A tie rod holds a robot's moving platform level, and it needs a firm point to pull on. The datum is the platform's top face, at a 4 mm dowel that stands 6 mm proud.
- Rod pin axis: 32.35 mm above the face, directly in line with the dowel, pointing forward.
- The rod end's washer, 16 mm across, must seat 22 mm in front of the dowel's axis. The ball's centre is 7.6 mm farther on.
- An M8 bolt from the front clamps it and reaches 11.4 mm behind the seat.
- Two M5 screws come up through the platform, 10 mm to each side of the dowel, and reach 8 mm above it.
- An M4 cap screw's head, 7 mm across and 4 mm high, stands on the face, seen from the front 11.8 mm to the right of the dowel and 11 mm in front of it. Its key comes from above.
- No other part limits its room, but it moves with the platform, so mass counts.
- Rod force: 500 N, from plumb to strongly slanted.
- 40 a year.

The rod acts 29.6 mm in front of the dowel, so an upward pull tries to tip the lug about its back edge. With a foot 12 mm thick, that is 500 × 35.6 mm = 17.8 N m, held by two screws 6 mm from the edge. Each sees about 1.5 kN, well within an M5's preload.

A full block out to the seat would be heavy, and would run into the M4 screw's head. I use a 12 mm plate, which clears that head by 1.5 mm, with a round boss, 16 mm across and 16 mm long, toward the rod. At the boss's root the moment is 500 × 23.6 mm = 11.8 N m, and round the 8 mm hole that is 31 MPa, fine for 6061-T6. The M8 thread runs right through.

Seen from the front, a head of 13 mm radius runs down in straight flanks to a foot 34 mm wide, which covers both screws and takes the slanted pull. The lug is milled lying down, boss upward, then drilled from its foot for the two threads and the dowel.

CAD program (build123d, mm):

```python
"""Rod lug. The origin is on the rod pin's axis, at the plate's back; z points forward and y up.
The platform's top face is at y = -32.35, and the dowel's axis at z = 6."""

import math
from build123d import *

CRANK_L, CRANK_ANGLE = 65, 68  # the rod's upper end hangs on a crank arm of this length, at this angle plus 90 from level; the lug's pin stands off the platform's wrist axis in the same way
LEFT, RIGHT = SIDES = (-1, 1)
LEAD_IN = 0.4  # chamfer on seats, pilots and shaft ends
DRILL_POINT = 140
PITCH = {3: 0.5, 4: 0.7, 5: 0.8, 6: 1, 8: 1.25}
TAP_DRILL = {3: 2.5, 4: 3.3, 5: 4.2, 6: 5, 8: 6.8}
WRIST_FLAT = 8  # from the platform's top face up to the wrist axis
FOOT_SCREWS = 20
FOOT_TAP = 10
DOWEL_D = 4
DOWEL_DEPTH = 7
EYE_BOSS = 16
EYE_BORE = 8
LUG_W, LUG_R, LUG_T, LUG_BOSS_L = 34, 13, 12, 16


def polar(radius, angle):
    return radius * math.cos(math.radians(angle)), radius * math.sin(math.radians(angle))


INNER_PIN = polar(CRANK_L, CRANK_ANGLE + 90)
LUG_H = INNER_PIN[1] + WRIST_FLAT
CUT = Mode.SUBTRACT


def section(*points):
    """Half the section of a turned piece, from (diameter, z) corners."""
    with BuildSketch(Plane.XZ) as half:
        Polygon(*[(d / 2, z) for d, z in points], align=None)
    return half.sketch


def round_bar(d, z0, z1, mode=Mode.ADD):
    with Locations((0, 0, (z0 + z1) / 2)):
        Cylinder(d / 2, abs(z1 - z0), mode=mode)


def cut_turned(*points):
    with BuildPart(mode=Mode.PRIVATE) as cutter:
        revolve(section(*points), axis=Axis.Z)
    add(cutter.part, mode=CUT)


def point_of(d):
    return d / 2 / math.tan(math.radians(DRILL_POINT / 2))


def drill_depth(thread, depth):
    return depth + 1.6 * PITCH[thread]


def drilled(d, depth):
    cut_turned((0, 0), (d, 0), (d, -depth), (0, -depth - point_of(d)))


def tapped(thread, depth):
    """A blind thread, with the tap drill running on below it."""
    core, floor = TAP_DRILL[thread], drill_depth(thread, depth)
    cut_turned((0, 0), (thread, 0), (thread, -depth), (core, -depth), (core, -floor), (0, -floor - point_of(core)))


def seat(d, depth):
    """A flat-bottomed or through bore with a lead-in."""
    cut_turned((0, 0), (d + 2 * LEAD_IN, 0), (d, -LEAD_IN), (d, -depth), (0, -depth))


def dowel_hole(d, depth):
    drilled(d, depth)
    seat(d, 2 * LEAD_IN)


def on_edge(origins, normal):
    return Locations(*[Location(Plane(origin, z_dir=normal)) for origin in origins])


def tapered_eye(radius, width, drop):
    """A round head whose flanks run down to a foot of that width."""
    foot = Vector(width / 2, -drop)
    top = Vector(polar(radius, math.degrees(math.atan2(foot.Y, foot.X) + math.acos(radius / foot.length))))
    with BuildSketch() as outline:
        with BuildLine():
            Polyline((-top.X, top.Y), (-foot.X, foot.Y), foot, top)
            ThreePointArc(top, (0, radius), (-top.X, top.Y))
        make_face()
    return outline.sketch


def rod_lug_outline():
    return tapered_eye(LUG_R, LUG_W, LUG_H)


with BuildPart() as lug:
    extrude(rod_lug_outline(), amount=LUG_T, dir=(0, 0, 1))
    round_bar(EYE_BOSS, LUG_T, LUG_T + LUG_BOSS_L)
    Hole(EYE_BORE / 2)
    with on_edge([(side * FOOT_SCREWS / 2, -LUG_H, LUG_T / 2) for side in SIDES], (0, -1, 0)):
        tapped(5, FOOT_TAP)
    with on_edge([(0, -LUG_H, LUG_T / 2)], (0, -1, 0)):
        dowel_hole(DOWEL_D, DOWEL_DEPTH)

result = lug.part
```
